A welding robot carries its wire feeder behind the elbow. The support must also take the pull of the welding lead, so that the feeder's terminal doesn't.

Datum: x forward and z up from the elbow axis, y left from the arm's middle.
- Seat on the elbow: upright face at x −62, M8 threads at y −36 and −12, z 70
- Feeder: 3.6 kg, standing at z 102; M6 screws from below at x −113 and −163, y −40 and −10
- Welding lead: 20 mm thick, held by an M5 clip about 240 mm behind the seat and lower than the feeder; it hangs with 20 N
- A 10 mm lead bundle needs an M5 clip at x −86, y −44
- Arm movements triple the weights
- Spatter
- Yearly need: 1,000

Foot, shelf and lead support lie in one line, so a single strip with two bends makes them all, without a weld. It is 56 mm wide, laser cut from 6 mm S355, with 8 mm inside radii. After the shelf, the tail drops by 15° and runs on for 115 mm, which brings the lead's clip below the feeder.

The strip itself weighs 0.75 kg, with its centre 114 mm behind the seat. The load at the foot is 3 × ((3.6 × 0.076 + 0.75 × 0.114) × 9.81 + 20 × 0.24) = 25 N m. The weakest section is across the two 9 mm holes, where 38 mm of width remains: 25,000 / 228 = 110 MPa, far below yield. The plate is also thick enough to tap M5 for both clips, so neither needs a nut. The strip is tumbled to break its edges, then painted.

CAD program (build123d, mm):

```python
"""Feeder bracket."""

import math
from typing import NamedTuple
from build123d import *

PITCH = {3: 0.5, 4: 0.7, 5: 0.8, 6: 1, 8: 1.25, 10: 1.5, 12: 1.75, 14: 2}  # ISO 261
CLEAR = {3: 3.4, 4: 4.5, 5: 5.5, 6: 6.6, 8: 9, 10: 11, 12: 13.5, 14: 15.5, 16: 18}  # ISO 273 medium, but 0.5 wider for M16
SHELF_X, SHELF_Y, SHELF_Z, SHELF_W, SHELF_T = -62, -25, 102, 56, 6  # feeder bracket
SHELF_FOOT, SHELF_L, TAIL_L, TAIL_DROP, SHELF_BEND = 57, 125, 115, 15, 8
FEEDER_X = -138
X, Y, Z = Vector(1, 0, 0), Vector(0, 1, 0), Vector(0, 0, 1)


def facing(at, out, across=None):
    """The plane through a point that looks along out."""
    return Plane(Vector(at), across or (Y if abs(Vector(out).X) > 0.9 else X), Vector(out))


def place(at, out=Z, across=None):
    return facing(at, out, across).location


def spot(frame, *point):
    return (frame * Pos(*point)).position


def way(frame, direction):
    return spot(frame, *direction) - frame.position


def turned(profile, at=(0, 0, 0), out=Z):
    """A solid of revolution from corners (r, height) or (r, height, fillet)."""
    plane = facing(at, out)
    with BuildPart(mode=Mode.PRIVATE) as solid:
        with BuildSketch(Plane(plane.origin, plane.x_dir, -plane.y_dir)) as half:
            Polygon(*[p[:2] for p in profile], align=None)
            for r, height, radius in (p for p in profile if len(p) > 2):
                fillet(half.vertices().sort_by_distance((r, height, 0))[0], radius)
        revolve(axis=Axis(plane.origin, plane.z_dir))
    return solid.part


def cut(*tools):
    if tools:
        add(list(tools), mode=Mode.SUBTRACT)


class Holes(NamedTuple):
    """Drilled holes from their mouths; thread is the tapped depth of a metric thread d."""
    name: str
    spots: list
    out: Vector
    d: float
    depth: float
    thread: float = 0
    reamed: bool = False
    pointed: bool = False  # ends in the drill's cone
    fine: float = 0  # pitch, if not the coarse one

    @property
    def pitch(self):
        return self.fine or PITCH[self.d]

    @property
    def drill(self):
        return round(self.d - self.pitch + 0.01, 1) if self.thread else self.d

    def cutters(self):
        r, core = self.d / 2, self.drill / 2
        foot = [(r, -self.thread), (core, -self.thread), (core, -self.depth)] if 0 < self.thread < self.depth else [(r, -self.depth)]
        hole = turned([(0, 1), (r, 1), *foot, (0, -self.depth - 0.6 * r * self.pointed)])
        return [Plane(Vector(p), z_dir=self.out).location * hole for p in self.spots]


def machine(features):
    for feature in features:
        if not isinstance(feature, Holes):
            cut(*feature.cutters())
    cut(*[tool for feature in features if isinstance(feature, Holes) for tool in feature.cutters()])


class Clip(NamedTuple):
    """A cushioned clip: its screw stands at foot, and the bundle lies beside it."""
    d: float
    foot: Vector
    out: Vector
    beside: Vector

    @property
    def at(self):
        return place(self.foot, self.out, self.beside)


SHELF_SPOTS = [(SHELF_X, SHELF_Y + y, 70) for y in (-11, 13)]
TAIL_AT = Pos(SHELF_X - SHELF_T - SHELF_BEND - SHELF_L, SHELF_Y, SHELF_Z - SHELF_T - SHELF_BEND) * Rot(0, -TAIL_DROP, 0) * Pos(0, 0, SHELF_BEND + SHELF_T)
TAIL_HOLE = (14 - TAIL_L, -18)
TAIL_CLIP = Clip(20, spot(TAIL_AT, *TAIL_HOLE, 0), way(TAIL_AT, Z), Y)
TAIL_TAP = Holes("clip screw", [TAIL_CLIP.foot], TAIL_CLIP.out, 5, 7, 7)
SHELF_CLIP = Clip(10, Vector(-86, SHELF_Y - 19, SHELF_Z), Z, X)
SHELF_TAP = Holes("clip screw", [SHELF_CLIP.foot], Z, 5, 7, 7)
FEEDER_HOLES = [(sx * 25, SHELF_Y + sy * 15) for sx in (1, -1) for sy in (1, -1)]

mid, r = SHELF_T / 2, SHELF_BEND + SHELF_T / 2
knee, end = spot(TAIL_AT, r * math.tan(math.radians(TAIL_DROP / 2)), 0, -mid), spot(TAIL_AT, -TAIL_L, 0, -mid)
with BuildPart() as bracket:
    with BuildLine(Plane.XZ.offset(-SHELF_Y)):
        FilletPolyline((SHELF_X - mid, SHELF_FOOT), (SHELF_X - mid, SHELF_Z - mid), (knee.X, knee.Z), (end.X, end.Z), radius=r)
    with BuildSketch(Plane((SHELF_X - mid, SHELF_Y, SHELF_FOOT))):
        Rectangle(SHELF_T, SHELF_W)
    sweep()
    machine([Holes("foot", SHELF_SPOTS, X, CLEAR[8], 7), TAIL_TAP, SHELF_TAP,
             Holes("feeder", [(FEEDER_X + x, y, SHELF_Z) for x, y in FEEDER_HOLES], Z, CLEAR[6], 7)])

result = bracket.part
```
